A laboratory machine's stand holds servo drives behind removable covers. This one closes a side and lets in cooling air. Positions are from the cover's centre, seen from outside.

- The stand's side is 1,106 mm wide and 582 mm high.
- Its M5 threads are at x 0 and ±440 mm, y ±261.75 mm. The stand is welded, so they may be 0.7 mm out.
- Two studs at x ±300, y 261.75 mm carry the cover while it is screwed on. Their shoulders are 6 mm in diameter and 3 mm long, their heads 10 mm.
- Two snap-in pulls need openings of 90 x 32 mm.
- An M5 press-in stud takes an earth lead.
- The drives stand 80 to 230 mm below the centre. Air opening: at least 50 cm², too narrow for a finger.
- One person lifts it off; 40 a year.

One person has to lift this cover, so it is 2 mm DC01 sheet, 1,090 x 566 mm and under 10 kg. It stays flat: six screws hold it against the stand, and a laser cuts everything in one pass without tooling.

Two keyholes take the studs. The cover goes on 6 mm high, over the heads, and drops until the slots' upper ends rest on the shoulders; both hands are then free for the screws. The screw holes are 6.6 mm for M5, which leaves 0.8 mm all round for the welded stand's 0.7 mm. To keep that, the 7 mm slots' upper ends are 264.75 mm above the centre, level with the tops of the 6 mm shoulders. Slots that ended around the studs' centres would let the cover rest 0.5 mm low, and only 0.3 mm would be left for a thread that sits high.

Air comes in through 25 slots of 70 x 5 mm, about 86 cm² in all, level with the drives' upper half. A finger doesn't pass a 5 mm slot. The pulls' openings are 140 mm above the centre, and a 5 mm hole at one side takes the earth stud.

The model, in build123d:

```python
"""Side panel."""

from build123d import *

CLEAR = {3: 3.4, 4: 4.5, 5: 5.5, 6: 6.6, 8: 9, 10: 11, 12: 13}
WELD_STOCK = 1  # cut from each seat after welding
TABLE_Z = 697
TABLE_T = 24.5  # 30 plate, milled and ground on both sides
TUBE = 60
TOP_RAIL_Z, LOW_RAIL_Z = TABLE_Z - TABLE_T - TUBE / 2 + WELD_STOCK, 120
PANEL_T, PANEL_W, PANEL_H, PANEL_R = 2, 1090, 566, 4
PANEL_Z = (TOP_RAIL_Z + LOW_RAIL_Z) / 2
PANEL_SCREW_X = (-440, 0, 440)
PANEL_HOLES = [(x, z - PANEL_Z) for z in (LOW_RAIL_Z, TOP_RAIL_Z) for x in PANEL_SCREW_X]
VENT, VENTS = (70, 5), [(90 * i, -140 + 14 * j) for i in range(-2, 3) for j in range(5)]
HANGER_X, HANGER_NECK, HANGER_HEAD, PANEL_LIFT = (-300, 300), 6, 10, 6  # each panel hangs by two keyholes until it is lifted
HANGERS = [(x, TOP_RAIL_Z - PANEL_Z) for x in HANGER_X]
PULLS = [(x, 140) for x in HANGER_X]
PULL_CUT = (90, 32)
BOND_AT = (430, 250)
PANEL_STUD_AT = (BOND_AT[1], 0)
CUT = Mode.SUBTRACT


def panel_blank():
    with BuildSketch() as blank:
        RectangleRounded(PANEL_W, PANEL_H, PANEL_R)
        with Locations(*PANEL_HOLES):
            Circle(CLEAR[6] / 2, mode=CUT)  # wide for M5, as the stand is welded
        with Locations(*HANGERS):
            with Locations((0, -PANEL_LIFT / 2 - 0.5)):  # half the slot's play lower, so that its upper end rests on the shoulder
                SlotCenterToCenter(PANEL_LIFT, HANGER_NECK + 1, rotation=90, mode=CUT)
            with Locations((0, -PANEL_LIFT)):
                Circle((HANGER_HEAD + 1) / 2, mode=CUT)
        with Locations(*PULLS):
            Rectangle(*PULL_CUT, mode=CUT)
        with Locations(PANEL_STUD_AT):
            Circle(5 / 2, mode=CUT)
    return blank.sketch


with BuildPart() as panel:
    with BuildSketch():
        add(panel_blank())
        with Locations(*VENTS):
            SlotOverall(*VENT, mode=CUT)
    extrude(amount=PANEL_T)

result = panel.part
```
